The sloping front of a spin coater's welded steel housing frames a control fascia. This part is that frame: the face the user sees and touches with gloved hands.

- Datum: u across from the middle, v up the slope. v is 0 where the face's plane meets the housing's top level. The face leans back 20°.
- Fascia: 310 x 174 x 3 mm, corner radius 6, centred at v −102. Its face must lie flush, with an even, narrow gap.
- The fascia's seat lies in one plane with the front edges of the housing's walls, and this part closes against that plane. The seat's plate spans u ±168, down to v −201.
- Side walls: outer faces at u ±190.
- Undercut: starts at v −228, square to the face, with corners of radius 36.
- A shadow groove begins at the housing's top level; nothing may stand above that.
- No sharp edges, and no visible step to the walls.
- Solvent splashes; knocks while two people lift 18.6 kg.
- Yearly need: 150.

The fascia is 3 mm thick and seats in the plane of this panel's back, so a flush face makes the panel 3 mm too. DC01 welds to the steel walls and is powder-coated with them.

- **Edge:** it is rounded by 3 mm, the whole thickness. The round therefore ends in line with the walls welded to the back, and leaves no step or sharp edge. A laser cannot cut it: it cuts the window and an oversize outline, and the mill then cuts outline and round.
- **Top:** the outline stops at v +0.9. With the face leaning 20°, the highest point of the round is then level with the housing's top.
- **Corners:** 36 mm below, to match the undercut, and 3.5 mm above.
- **Window:** 311.2 x 175.2 mm leaves 0.6 mm all round the fascia. Its corner radius of 6.6 keeps that gap even round the corners. The window's front rim is broken by 0.3 mm all round: the laser leaves it square, a sharp edge under gloved hands. The mill does this along with the outline, before coating. Right at the face the gap so opens to 0.9 mm, still even.
- **Border:** about 15 mm remains above the window, 34 at each side and 38 below.

The part in CadQuery (millimetres):

```python
"""Front panel. Its edge blends into the side walls and the undercut, which are welded to its back. z = 0 is its face."""

import math
import cadquery as cq


def tan(degrees):
    return math.tan(math.radians(degrees))


WIDTH = 380
SLOPE = 20
FACE_LENGTH = 228
NOSE_R = 36
FRONT_T, FRONT_CORNER_R = 3, 3.5  # the front's edge is rounded over its whole thickness
FASCIA_SIZE = (310, 174)
FASCIA_R = 6
FASCIA_GAP = 0.6
FASCIA_DROP = 102  # its middle, down the slope from the groove
RIM_BREAK = 0.3  # chamfer on the window's front rim, which hands touch


def front_blank():
    """The front face's outline, extruded; the blend along its top runs out level with the groove."""
    top = FRONT_T * (1 - tan((90 - SLOPE) / 2))
    return (
        cq.Workplane("XY")
        .center(0, (top - FACE_LENGTH) / 2)
        .rect(WIDTH, top + FACE_LENGTH)
        .extrude(-2 * FRONT_T)
        .edges("|Z and >Y")
        .fillet(FRONT_CORNER_R)
        .edges("|Z and <Y")
        .fillet(NOSE_R)
    )


def fascia_window():
    width, height = [size + 2 * FASCIA_GAP for size in FASCIA_SIZE]
    return (
        cq.Workplane("XY")
        .center(0, -FASCIA_DROP)
        .rect(width, height)
        .extrude(-FRONT_T)
        .edges("|Z")
        .fillet(FASCIA_R + FASCIA_GAP)
    )


def window_rim():
    """Picks the window's edges in the face, and none of the outline's."""
    half_width, half_height = [size / 2 + 2 * FASCIA_GAP for size in FASCIA_SIZE]
    return cq.selectors.BoxSelector(
        (-half_width, -FASCIA_DROP - half_height, -RIM_BREAK),
        (half_width, -FASCIA_DROP + half_height, RIM_BREAK),
    )


below = (
    cq.Workplane("XY", origin=(0, 0, -FRONT_T))
    .rect(2 * WIDTH, 3 * FACE_LENGTH)
    .extrude(-2 * FRONT_T)
)

result = (
    front_blank()
    .faces(">Z")
    .edges()
    .fillet(FRONT_T)
    .cut(below)
    .cut(fascia_window())
    .edges(window_rim())
    .chamfer(RIM_BREAK)
)
```
